Each hollow arm of the quadcopter glows from a single lamp, and this piece has to spread that light. There are four per aircraft, so 120,000 a year.

Take distances out from the aircraft's centre, and heights from the joint between the arm's halves. The lamp sits at 24.4 mm out, below the joint, and shines straight up. Light must reach slots in the roof at 26.5, 28.5, 30.5 and 32.5 mm out, on both sides of a 1 mm spine. Any colour may be set.

The roof inside is oval: 2.4 mm high at the crown and 2.3 mm half-width at the joint. From 26.2 to 41.2 mm out, a rib along each side wall, from the joint up to the roof, leaves only 3.2 mm between them. At 34.9 mm out a pad at height 2.25 mm carries a pin that hangs 0.9 mm down, 1.0 mm thick at its root and 0.9 at its tip. A motor plug is drawn through beneath, so stay above height 1.0 mm. The piece carries no load, but must not come loose in a crash.

Light comes up at one end and has to travel outwards, so the inner end is cut at 45 degrees above the lamp. Polycarbonate reflects light fully beyond about 39 degrees, so that face turns the beam along the arm without a mirror coating. The material is milky, so it leaks light all the way along to the slots and takes any colour.

The bar runs from 24 to 36.4 mm out, past the last slot and the pin. It is 1.05 mm high, which leaves the room below to the plug. Its section is 3 mm wide at the base, which leaves 0.1 mm a side between the ribs, and narrows to 1.4 mm at the top, so it nests under the oval roof.

A hole of 1.0 mm, widening upwards to 1.16, takes the pin with room for glue. The flat underside is the parting face of a simple injection mould.

The model, in FreeCAD:

```python
"""Light guide."""

import FreeCAD as App
import Part
from FreeCAD import Vector

GUIDE_R, GUIDE_Z, GUIDE_W = (24, 36.4), (16.4, 17.45), (3, 1.4)   # under the arm's roof, above the way of the motor's plug; GUIDE_Z counts from the ground, 15.2 below the joint
GUIDE_PIN_R, GUIDE_PIN_D = 34.9, 1


def make_light_guide():
    """Lies under the slotted roof of an arm; its slanted end takes the light of the lamp below.
    x is the distance out from the aircraft's centre; z = 0 is the underside, 1.2 above the joint between the arm's halves."""
    (r0, r1), high, (base, top) = GUIDE_R, GUIDE_Z[1] - GUIDE_Z[0], GUIDE_W
    profile = [(-base / 2, 0), (base / 2, 0), (base / 2 - 0.05, 0.65), (top / 2, high), (-top / 2, high), (0.05 - base / 2, 0.65)]
    points = [Vector(r0, y, z) for y, z in profile]
    guide = Part.Face(Part.makePolygon(points + points[:1])).extrude(Vector(r1 - r0, 0, 0))

    slant = [Vector(x, -base, z) for x, z in [(r0, 0.3), (r0 + high - 0.3, high), (r0, high)]]
    guide = guide.cut(Part.Face(Part.makePolygon(slant + slant[:1])).extrude(Vector(0, 2 * base, 0)))

    pin_hole = Part.makeCone(GUIDE_PIN_D / 2, GUIDE_PIN_D / 2 + 0.08, high, Vector(GUIDE_PIN_R, 0, 0))
    return guide.cut(pin_hole)


result = make_light_guide()
Part.show(result)
```
